- Hinge pin where two flat arms of a toy scissor lift cross.
- The arms are 2.5 mm thick, 0.2 mm apart, each with a 7.6 mm round hole.
- Datum: the inner arm's inner face. A panel passes 2.75 mm inside it, so nothing may reach that far. The outside is open.
- Motion: the arms turn about 63° against each other, slowly, by hand.
- Load: up to 30 N across the pin, passed from one arm to the other.
- A child fits it from the inside, without tools, and must be able to take it out again.
- The kit is otherwise cut from flat board, 2.5 and 4 mm thick. Cost counts more than smoothness.
- Quantity: 60,000 a year.

A turned pin would be smoother, but a flat one comes from the same board as the rest of the kit and costs almost nothing. This one is laser-cut from 4 mm MDF.

The shank is 6 × 4 mm. Its corners span 7.2 mm and run in the 7.6 mm holes with 0.4 mm of play. It is 5.4 mm long for 5.2 mm of arms and gap, so the joint stays free.

At 30 N the shank sees 1.3 MPa in shear. Bending between the arms' mid-planes is 30 × 2.7 / 2 = 40 N·mm, or 2.5 MPa the weaker way.

The head is 11 mm wide, so it can't pull through, and only 1.8 mm thick, which leaves 0.85 mm to the passing panel. Outside the arms the pin narrows to 4 mm for a stretched 4 × 3 O-ring. A rounded 6 mm tip lets the ring on and keeps it there.

The model, in CadQuery:

```python
"""Crossing pin. It points outward along +y; y = 0 is the underside of its head, 0.1 mm inside the inner arm's inner face."""

import cadquery as cq

THIN, THICK = 2.5, 4.0
RUN = 0.2  # gap a side between faces that guide each other
O_CORD = 3.0
PIN_WIDE = 6.0
PIN_NECK = 4.0
PIN_TIP = 2.0
PIN_HEAD_WIDE, PIN_HEAD = 11.0, 1.8
NOSE_Y = 25.0
LONG_Y = NOSE_Y + RUN + THIN / 2
SHORT_Y = LONG_Y - THIN - RUN

CROSSING_PIN_Y = SHORT_Y - THIN / 2 - 0.1
CROSSING_GRIP = LONG_Y + THIN / 2 + 0.1 - CROSSING_PIN_Y
grip = CROSSING_GRIP
tip = grip + O_CORD + PIN_TIP

half = [
    (PIN_HEAD_WIDE / 2, -PIN_HEAD),
    (PIN_HEAD_WIDE / 2, 0),
    (PIN_WIDE / 2, 0),
    (PIN_WIDE / 2, grip),
    (PIN_NECK / 2, grip),
    (PIN_NECK / 2, grip + O_CORD),
    (PIN_WIDE / 2, grip + O_CORD),
    (PIN_WIDE / 2, tip),
]

pin = (
    cq.Workplane("XY")
    .workplane(offset=-THICK / 2)
    .polyline(half + [(-x, y) for x, y in reversed(half)])
    .close()
    .extrude(THICK)
    .edges("|Z and (<Y or >Y)")
    .fillet(1.2)
)

result = pin
```
